- Release button on the front of a server drive tray: it holds a latch lever shut and frees it when pressed.
- Datum (mm): origin on its 2.5 mm pivot pin, which stands upright; x forward, y right, z up from the tray's underside.
- The lever's catch, 10 high about z = 15.65, has its tip at x = 6.6, y = -5.7. It pulls forward and arrives from the front.
- Frame: wall behind at x = -2.2, side at y = -20. Lever's end at y = -4.2, its back at x = 3.6, or 2.9 when pushed right in. Height free from z = 2.8 to 25.1, but 6.3 to 23.2 at the pivot.
- Spring: 4.5 outside, 3.5 inside, 11 free, 1.4 N/mm, standing on the wall at y = -12.5, z = 15.65.
- It must release at 12 N or less in its middle, and not at 3 N anywhere.
- Easy to tell from its black surroundings.
- 100,000 a year.

A rocker suits this spring: pressing the face turns the whole button, and its right edge swings off the catch. It is moulded in maroon PC-ABS V0.

The edge hooks 1 mm over the catch. Its face is raked 30 degrees, which lets it off without pushing the lever far back. The lever's pull still draws it further in; past about 40 degrees it would push it off. At 12 degrees it has moved 1.4 mm aside and clears by 0.4. Two edges on the back meet the frame's wall and stop the button at rest and fully pressed.

The spring seats on a spigot in the hollow back, fitted at 8.7 mm. At release, about 8 degrees, it is pressed 4 mm and gives 5.7 N at 12.5 mm from the pivot. That is 6 N in the middle of the face and 3.9 N at its outer edge, so a brush won't free it. Close to the inner edge it takes about 13 N, so a scoop across the middle guides the finger.

CAD program (FreeCAD, mm):

```python
"""Button. A rocker: pressing its face swings its hook off the lever's catch. Its two back edges are its stops."""

import FreeCAD as App
import Part
from FreeCAD import Vector
from math import radians, tan

HEIGHT = 26.7
DRAFT = 0.75
PLAY = 0.2
BEZEL_X = 151
BACK_T = 2
BACK_X = BEZEL_X + BACK_T
PADS_Z = (6.35, 23.2)  # top of the pads on the sill and underside of those under the roof, which seat the pins
LEVER_Z = 6.3
LEVER_TOP = 25
FLANGE_T = 1.7
MID_Z = (LEVER_Z + LEVER_TOP) / 2
HUB_R = 4.5
ROCKER = (155.2, -31)
BUTTON_X, BUTTON_Y, PRESS = 9.8, (-18.4, -4.7), 12
SCOOP_Y, SCOOP_W, SCOOP_Z, SCOOP_DEPTH = -11.5, 11.2, (8.9, 10.7, 24), 1.2
HOOK_X, RAKE = 7.3, 30  # the hook's face is raked to ease it off the catch, but little enough that the lever's pull still draws it in
INSIDE_X, EYE_R, TAIL_Y, SKIRT_Y, SKIRT_T = 6.5, 2.7, 5.8, -16.6, 1.3
BUTTON_PIN = (2.5, 23.5)
COIL_Y = -12.5
SPIGOT = (3.2, 1.5)
SLOPE = tan(radians(DRAFT))


def extrusion(points, direction):
    return Part.Face(Part.makePolygon(points + points[:1])).extrude(direction)


def slab(x, z0, z1, way):
    """All that lies between two heights at x, drafted so that it narrows toward way (+1 or -1) along x."""
    lean = 30 * SLOPE * way
    points = [(x - 30, z0 - lean), (x + 30, z0 + lean), (x + 30, z1 - lean), (x - 30, z1 + lean)]
    return extrusion([Vector(px, -100, pz) for px, pz in points], Vector(0, 200, 0))


def polygon(*points):
    return extrusion([Vector(x, y, 0) for x, y in points], Vector(0, 0, HEIGHT))


def prism(plan, x, z0, z1, way):
    """A plan between two heights."""
    return plan.common(slab(x, z0, z1, way))


FLANK = [(HOOK_X, BUTTON_Y[1]), (EYE_R + 0.1, BUTTON_Y[1] + 0.1), (EYE_R + 0.1, 0.6), (0, TAIL_Y)]  # the button's side toward the lever

back, (left, right) = BACK_X - ROCKER[0], BUTTON_Y
knee = (back, back * tan(radians(PRESS / 2)))
toe = (knee[0] + (knee[1] - SKIRT_Y) * tan(radians(PRESS)), SKIRT_Y)
hook = [(x, right + (x - HOOK_X) / tan(radians(RAKE))) for x in (INSIDE_X, BUTTON_X)]

plan = polygon(knee, toe, (BUTTON_X, left), (BUTTON_X, right - 0.6), (BUTTON_X - 1, right), *FLANK, (back, TAIL_Y - 0.1))
corner = min(plan.Edges, key=lambda edge: edge.CenterOfMass.y)
plan = plan.makeFillet(1, [corner]).fuse(Part.makeCylinder(EYE_R, HEIGHT))
button = prism(plan, BUTTON_X, LEVER_Z, LEVER_TOP, -1)

hollow = polygon((INSIDE_X, SKIRT_Y + SKIRT_T), *hook, (BUTTON_X, TAIL_Y + 1), (-HUB_R, TAIL_Y + 1), (-HUB_R, SKIRT_Y + SKIRT_T - PLAY))
button = button.cut(prism(hollow, INSIDE_X, LEVER_Z + FLANGE_T, PADS_Z[1] - FLANGE_T, 1))

# its back passes under the roof's pad
relief = polygon((HUB_R, left), (HUB_R, TAIL_Y + 1), (-HUB_R, TAIL_Y + 1), (-HUB_R, left))
button = button.cut(prism(relief, 0, PADS_Z[1] - 0.1, HEIGHT, 1))

scoop = extrusion(
    [
        Vector(x, SCOOP_Y - SCOOP_W / 2, z)
        for x, z in [(BUTTON_X, SCOOP_Z[0]), (BUTTON_X, SCOOP_Z[2]), (BUTTON_X - SCOOP_DEPTH, SCOOP_Z[1])]
    ],
    Vector(0, SCOOP_W, 0),
)
spigot = Part.makeCone(
    SPIGOT[0] / 2,
    SPIGOT[0] / 2 - SPIGOT[1] * tan(radians(5)),
    SPIGOT[1],
    Vector(INSIDE_X, COIL_Y, MID_Z),
    Vector(-1, 0, 0),
)
pin_hole = Part.makeCylinder((BUTTON_PIN[0] + PLAY) / 2, HEIGHT)

result = button.cut(scoop).fuse(spigot).cut(pin_hole).removeSplitter()
Part.show(result)
```
